- Closes the top of a dust fan's spiral casing and carries the fan's motor.
- Datum: the fan's axis, at the casing's top edge; x to the rear, y to the right.
- The casing's walls reach from −147 to +172 mm in x, and from −132 to +162 mm in y. The machine's rear wall is at x = 173.
- Four M6 bolts go down through pillars outside the air path: (−130, 128), (−130, −110), (120, −120), (138, 20).
- Motor: 90 mm across, standing on top; four M5 screws from below on a 35 mm radius, at 45° to the axes; shaft 16 mm.
- The impeller turns 6 mm below the datum at 2,900 rpm.
- Load: 3 kg of motor and impeller, 1.6 N m at peak.
- 200 a year; the air has been filtered.

A lid that must be flat, stiff and removable with the motor on it is best a plain sheet. I use 3 mm S235, laser-cut and powder coated, with no bends.

The pillars stand in the corners that the spiral leaves free, so the plate is a rectangle of 324 × 306 mm, not a disc. It reaches about 6 mm past the walls on three sides, to cover them in spite of welding scatter. Towards the rear wall it stops 1 mm short. The corners are rounded to 15 mm.

The bolts clamp the plate through the pillars, so the thin casing walls carry no bolt load. The shaft's hole is 24 mm, 4 mm clear all round, and the motor's face covers it. All holes are cut in one pass, which places the motor true to the bolts and so centres the impeller in its spiral.

The model, in CadQuery:

```python
"""Scroll plate, in the machine's coordinates: the brief's datum lies at (70, 130, 790), and the axes point the same ways."""

import cadquery as cq

REAR_WALL_X = 243
CLEAR = {3: 3.4, 4: 4.5, 5: 5.5, 6: 6.6, 8: 9, 10: 11}  # clearance holes, ISO 273

BOX_TOP = 712
GASKET_GAP = 2
LID_Z, FAN, SCROLL_H = BOX_TOP + 3 + GASKET_GAP, (70, 130), 70
LID_TOP = LID_Z + 3
SCROLL_TOP = LID_TOP + SCROLL_H
SCROLL_BOLTS = [(-60, 258), (-60, 20), (190, 10), (208, 150)]

plate = (
    cq.Workplane("XY", origin=(-82, -8, SCROLL_TOP))
    .box(REAR_WALL_X - 1 + 82, 298 + 8, 3, centered=False)
    .edges("|Z")
    .fillet(15)
    .faces(">Z")
    .workplane(origin=(*FAN, 0))
    .hole(24)
    .faces(">Z")
    .workplane(origin=(0, 0, 0))
    .pushPoints(SCROLL_BOLTS)
    .hole(CLEAR[6])
    .faces(">Z")
    .workplane(origin=(*FAN, 0))
    .polarArray(35, 45, 360, 4)
    .hole(CLEAR[5])
)

result = plate
```
